- Lever by which a pushrod turns a hinged control surface on an aircraft's wing or tail.
- Datum: the hinge line; y aft, z up.
- Pushrod: runs fore and aft. Its 7 mm long link ball is held by an M3 screw against the horn's side, and its centre must lie at y 0, z -30, to match the servo's 30 mm arm.
- Control surface: printed nylon, with a slot 3.3 mm wide from y 6.8 to 32.2, open below and up to z -3. Its lower skin lies 8 to 15 mm under the hinge line.
- The fixed skin ends 8 mm ahead of the hinge, and reaches down to z -18 at most.
- Travel ±25°. The servo's peak is 3.5 N m.
- 48 a year, in salt spray.

A servo peak of 3.5 N m on a 30 mm arm pushes with 117 N, and with 129 N at 25° of travel, where the lever is down to 27.2 mm. A flat 3 mm plate of 6061-T6 carries that and fits the slot with 0.15 mm of glue on each side. It is cut by laser, tapped, tumbled and anodised.

The eye has to be straight below the hinge while the slot starts 7 mm behind it, so the plate reaches forward like a hook. Its upper front corner is at z -27. With the eye swung 25° forward that corner is still 22.6 mm below the hinge, and the plate's upper edge passes under the rear edge of the fixed skin at z -20.4, 2.4 mm clear.

The neck is 11.4 mm wide. The push bends it most with the eye swung 25° aft, by 1.6 N m in its plane, 25 MPa. The ball sits 5 mm to one side, which adds at most 38 MPa. Yield is 240.

The M3 thread is in the plate itself, so no nut is needed, and 3 mm of metal stays in front of it. The root fills the slot's 25 mm length, to spread the moment into the nylon.

The part in CadQuery (millimetres):

```python
"""Control horn. Drawn flat from the hinge line: x runs aft, y up, and z through the plate."""

import cadquery as cq

SERVO_ARM = 30
HORN_T = 3


def horn_outline():
    return [(-4.5, -SERVO_ARM - 5), (4.5, -SERVO_ARM - 5), (32, -9), (32, -3), (7, -3), (7, -17), (-4.5, -SERVO_ARM + 3)]


horn = (
    cq.Workplane("XY")
    .polyline(horn_outline())
    .close()
    .extrude(HORN_T)
    .edges("|Z")
    .edges("<Y")
    .fillet(4)
    .faces(">Z")
    .workplane(origin=(0, -SERVO_ARM, 0))
    .hole(3)
)

result = horn
```
